Five cords close the digits of a child's prosthetic hand, and this block on the forearm shell holds their ends so that each can be tightened separately by 6 mm with a screwdriver. It slides from behind into a 60° dovetail groove, 14 mm wide at the mouth and 3 deep, with a solid front end as datum and a clip 24.2 mm behind it; the cords arrive from the front in lanes 7.2 mm apart, 4.6 mm below the groove's mouth. Each ends in a 5.6 mm square pin, 25 mm long, with its cord eye 22.4 mm ahead of its rear end, drawn back by a 2.9 × 19 mm screw with a 5.5 mm head; the eye's centre must stay outside the block, one cord alone, or all together, can pull 160 N, and 30 blocks are needed a year.

The clip leaves 24.2 mm, so the block is 24 mm long. Five 6.0 mm square pockets at 7.2 mm let the pins slide but not turn, with 1.2 mm walls between them. They run 21.4 mm deep. At full take-up a pin's rear end touches the rear wall, and its eye is still 22.4 − 21.4 = 1 mm outside.

The screws pass through 3.3 mm holes in that rear wall, which is 2.6 mm thick. A 160 N pull on a 5.5 mm head shears π × 5.5 × 2.6 = 45 mm², under 4 MPa.

The tongue is 13.6 mm wide at its neck and 2.8 deep, which leaves 0.2 mm on each side and in depth. The cords press its front end against the groove's end, about 43 mm² for 160 N, so the clip carries none of the pull.

I print it in PLA, standing on the rear wall. Pockets and tongue then rise upright, and the long narrow pockets need no support.

CAD program (CadQuery, mm):

```python
"""Tensioner block."""

import math
import cadquery as cq

LEAD_IN = 0.4
SCREW_CLEAR = 3.3
FINGERS = ["index", "middle", "ring", "little"]
DIGITS = [*FINGERS, "thumb"]
SADDLE_BACK = -25
DOVETAIL_MOUTH = 14
DOVETAIL_DEPTH = 3
DOVETAIL_ANGLE = 60
DOVETAIL_PLAY = 0.2
BLOCK_L, BLOCK_W, BLOCK_H, BLOCK_WALL, BLOCK_R = 24, 38, 9, 2.6, 2
TENSION_PITCH = 7.2
POCKET = 6
BLOCK_Z = SADDLE_BACK - DOVETAIL_PLAY / 2 - BLOCK_H / 2


def dovetail(play=0, stem=0, z=SADDLE_BACK):
    """Corners of the dovetail's section, whose mouth lies at z; a tongue has play, and a stem out of the mouth."""
    mouth, depth = DOVETAIL_MOUTH / 2 - play, DOVETAIL_DEPTH - play
    root = mouth + depth / math.tan(math.radians(DOVETAIL_ANGLE))
    half = [(mouth, z - stem)] * bool(stem) + [(mouth, z), (root, z + depth)]
    return half + [(-y, height) for y, height in reversed(half)]


tongue = (
    cq.Workplane("YZ")
    .polyline(dovetail(DOVETAIL_PLAY, 1, SADDLE_BACK - BLOCK_Z))
    .close()
    .extrude(BLOCK_L)
)
pockets = (
    cq.Workplane("YZ")
    .rarray(TENSION_PITCH, 1, len(DIGITS), 1)
    .rect(POCKET, POCKET)
    .extrude(BLOCK_L - BLOCK_WALL)
)

result = (
    cq.Workplane("XY")
    .box(BLOCK_L, BLOCK_W, BLOCK_H, centered=(False, True, True))
    .edges("|X")
    .fillet(BLOCK_R)
    .union(tongue)
    .cut(pockets)
    .copyWorkplane(cq.Workplane("YZ", origin=(BLOCK_L, 0, 0)))
    .rarray(TENSION_PITCH, 1, len(DIGITS), 1)
    .cskHole(SCREW_CLEAR, SCREW_CLEAR + 2 * LEAD_IN, 90)
)
```
